Two of a robot's gearbox pinions reach so far past their motors' shafts that the free end needs a support. Design the fixed stub on which that end turns; one design serves both.

Datum is the pinion's end face, plus pointing away from the motor. A needle bearing without an inner ring, bore 20 and 20 long, is pressed into the pinion from −20 to 0. Its needles run on your piece and want 0.02 to 0.04 mm of clearance; once it is pressed in, they leave a circle of 20.012 to 20.025. The iron housing offers a reamed 20 H7 hole that starts at +5 and is at least 48 deep. The hole is open at its far end, in the housing's front face. Your piece is pressed in from there and must end below that face, as the forearm is bolted against it.

The teeth push with up to 1.25 kN, centred on the bearing, at 3,000 rpm in an oil bath. We build 150 robots a year, so 300 of these.

Needles that run straight on the stub need a hard, fine surface, so it is 16MnCr5, case hardened and ground.

It is a plain pin 70 mm long, turned to one diameter. Grinding then makes two sizes in one holding, which keeps them in line: a journal of 19.99 for the needles, 23 long, and a seat of 20.035 that presses into the reamed hole. The small step in size means that the journal passes the hole's mouth freely and only the seat is forced.

The stub reaches from −19 to +51. Behind its chamfer, the journal covers the bearing to within 2 mm of the far end, where the ring has its lip. The stub sits 46 mm deep in the iron, over twice its diameter.

The load acts 15 mm from the wall. Bending is 1,250 × 15 / 785 mm³ = 24 MPa, so stiffness and surface govern, not strength. Both ends have 1 mm chamfers. The journal's leads the stub into the hole, but not the seat that follows: a sharp step of 0.02 mm there would shave the iron. So the seat's first millimetre, from +4 to +5, is a ground taper from 19.99 to 20.035. That millimetre lies outside the hole, so no grip is lost.

CAD program (build123d, mm):

```python
"""Pinion stub. z = 0 is its journal end, 19 mm inside the pinion's end face (−19 from the datum); +z points away from the motor."""

from build123d import *

def half_section(points):
    return Face(Wire.make_polygon([(r, 0, z) for r, z in points]))


def cutters(features):
    return [solid for feature in features for solid in feature.cutters()]


def profile(outside, inside=(), edge=0.5):
    """Half section of a turned piece. Each side is its first z and then (diameter, up to z) rows; outer corners are chamfered where both their sides are longer than 1.6 + edge."""
    def side(z, *rows):
        points = []
        for d, end in rows:
            points += [(d / 2, z), (d / 2, end)]
            z = end
        return points
    outer = side(*outside)
    corners = outer + (side(*inside) if inside else [(0, outer[0][1]), (0, outer[-1][1])])[::-1]
    points = []
    for before, here, after in zip(corners[-1:] + corners, corners, corners[1:] + corners[:1]):
        a, b = Vector(here) - Vector(before), Vector(after) - Vector(here)
        if here[0] and a.cross(b).Z > 0 and min(a.length, b.length) > 1.6 + edge:
            points += [tuple(Vector(here) - a.normalized() * edge)[:2], tuple(Vector(here) + b.normalized() * edge)[:2]]
        else:
            points.append(here)
    return points


def turned(section, *features, teeth=None):
    with BuildPart() as part:
        revolve(half_section(section), Axis.Z)
        if features:
            add(cutters(features), mode=Mode.SUBTRACT)
        if teeth:
            add(teeth.gaps(), mode=Mode.SUBTRACT)
    return part.part


PINION_NEEDLE = (20, 32, 20)
STUB_JOURNAL, STUB_SEAT = (PINION_NEEDLE[0] - 0.01, 23), (PINION_NEEDLE[0] + 0.035, 70)  # diameter, up to z: g5, which leaves the pressed-in bearing 0.02 to 0.04 of clearance, and r6

SEAT_TAPER = 1  # length of the ground taper that leads the seat into the hole; it stands outside once the stub is in

section = profile((0, STUB_JOURNAL, STUB_SEAT), edge=1)
step = section.index((STUB_SEAT[0] / 2, STUB_JOURNAL[1]))
section[step] = (STUB_SEAT[0] / 2, STUB_JOURNAL[1] + SEAT_TAPER)

result = turned(section)
```
